This hand lever skews a plane's blade, from underneath. Datum: its pivot axis and the flat seat it turns on; y runs toward the rear.

- Pivot: a spigot 11.1 mm in diameter. A retaining ring sits 2.0 mm above the seat.
- At y 10 the lever carries a roller, on a rivet with a 3.5 mm tenon.
- It swings 10.8° each way.
- A pedestal 10.2 mm wide stands on the centre line from y 25 to 40.
- The plane's side walls, its cheeks, stand 22.4 mm either side of the centre line and reach the lever's height as far back as y 25.
- The blade's underside is 4 mm above the seat and its tail ends at y 79.5. A finger must reach the lever behind it.
- A threaded post ends about 2 mm below the seat's plane near y 70. The lever must not catch on it when pressed down.
- The finger pushes sideways with 50 N.
- Damp hands; 20,000 a year.

One piece of C45 sheet, 1.9 mm thick, fits under the ring with 0.1 mm to spare. It is stamped in a progressive die, hardened, and nickel plated against damp hands.

An 11.25 mm eye turns on the spigot. The arm leaves it to one side, passes round the pedestal and returns to the centre line at y 77. It is 5.6 mm wide. Near the eye, 50 N at the tail bends it with 50 × 78/9.9 = 390 MPa, which soft sheet would not stand but steel at 38 HRC does.

At y 73 the arm widens to a 13 mm round pad. Pressed down near mid-swing, the pad lands on the post's end instead of letting an edge hook over it. Near full swing toward the arm's side it misses the post, and a hard press there could still catch. The tail starts at y 83, behind the blade, and bends down 33° to leave room for the finger.

CAD program (FreeCAD, mm):

```python
"""Lateral lever."""

import FreeCAD as App
import Part
from FreeCAD import Vector

RIVET_TENON_D = 3.5
LAT_T = 1.9
LAT_W = 5.6
LAT_BEND_AT = 83
LAT_BEND = 33
LAT_BEND_R = 6
LAT_TAIL = 16
LAT_TIP_R = 1.8
EYE_D = 11.25
EYE_OUT = 17
LAT_REST_AT = 73
LAT_PATH = [(0, 0), (-12.4, 21), (-20, 59), (0, 77), (0, LAT_BEND_AT)]  # the arm passes between pedestal and cheek
DISC_AT = 10


def lever_tail(length, width, corner):
    """A strip along y from the origin, with rounded corners."""
    strip = Part.makeBox(width, length, LAT_T, Vector(-width / 2, 0, 0))
    corners = [
        e for e in strip.Edges
        if e.BoundBox.ZLength > LAT_T / 2 and e.BoundBox.YMin > length / 2
    ]
    return strip.makeFillet(corner, corners)


def lever_arm(path, width, radius):
    """A strip of constant width along the path, its bends rounded to radius on the centre line."""
    points = [Vector(x, y, 0) for x, y in path]
    steps = [(q - p).normalize() for p, q in zip(points, points[1:])]
    normals = [Vector(-d.y, d.x, 0) for d in steps]
    joints = list(zip(normals[:1] + normals, normals + normals[-1:]))
    mitres = [(a + b) * (width / 2 / (1 + a.dot(b))) for a, b in joints]
    left = [p + m for p, m in zip(points, mitres)]
    right = [p - m for p, m in zip(points, mitres)]

    outline = left + right[::-1]
    arm = Part.Face(Part.makePolygon(outline + outline[:1])).extrude(Vector(0, 0, LAT_T))
    for i in range(1, len(points) - 1):
        a, b = joints[i]
        turn = 1 if a.cross(b).z > 0 else -1  # 1 where the path bends to the left
        for p, r in (
            (left[i], radius - turn * width / 2),
            (right[i], radius + turn * width / 2),
        ):
            middle = Vector(p.x, p.y, LAT_T / 2)
            corner = min(arm.Edges, key=lambda e: (e.CenterOfMass - middle).Length)
            arm = arm.makeFillet(r, [corner])
    return arm


def lateral_plan():
    eye = Part.makeCylinder(EYE_OUT / 2, LAT_T)
    # pressed down, the lever lands here on the post
    rest = Part.makeCylinder(6.5, LAT_T, Vector(0, LAT_REST_AT, 0))
    disc = Part.makeCylinder(11 / 2, LAT_T, Vector(0, DISC_AT, 0))
    neck = Part.makeBox(11, DISC_AT, LAT_T, Vector(-11 / 2, 0, 0))
    holes = [
        Part.makeCylinder(EYE_D / 2, LAT_T),
        Part.makeCylinder(RIVET_TENON_D / 2, LAT_T, Vector(0, DISC_AT, 0)),
    ]
    arm = lever_arm(LAT_PATH, LAT_W, 8)
    return arm.fuse([eye, rest, disc, neck]).removeSplitter().cut(holes)


plan = lateral_plan()
bend_centre = Vector(0, LAT_BEND_AT, -LAT_BEND_R)
bend_axis = Vector(-1, 0, 0)
section = Part.Face(Part.makePolygon([
    Vector(-LAT_W / 2, LAT_BEND_AT, 0),
    Vector(LAT_W / 2, LAT_BEND_AT, 0),
    Vector(LAT_W / 2, LAT_BEND_AT, LAT_T),
    Vector(-LAT_W / 2, LAT_BEND_AT, LAT_T),
    Vector(-LAT_W / 2, LAT_BEND_AT, 0),
]))
bend = section.revolve(bend_centre, bend_axis, LAT_BEND)
tail = (
    lever_tail(LAT_TAIL, LAT_W, LAT_TIP_R)
    .translated(Vector(0, LAT_BEND_AT, 0))
    .rotated(bend_centre, bend_axis, LAT_BEND)
)

result = plan.fuse([bend, tail]).removeSplitter()
Part.show(result)
```
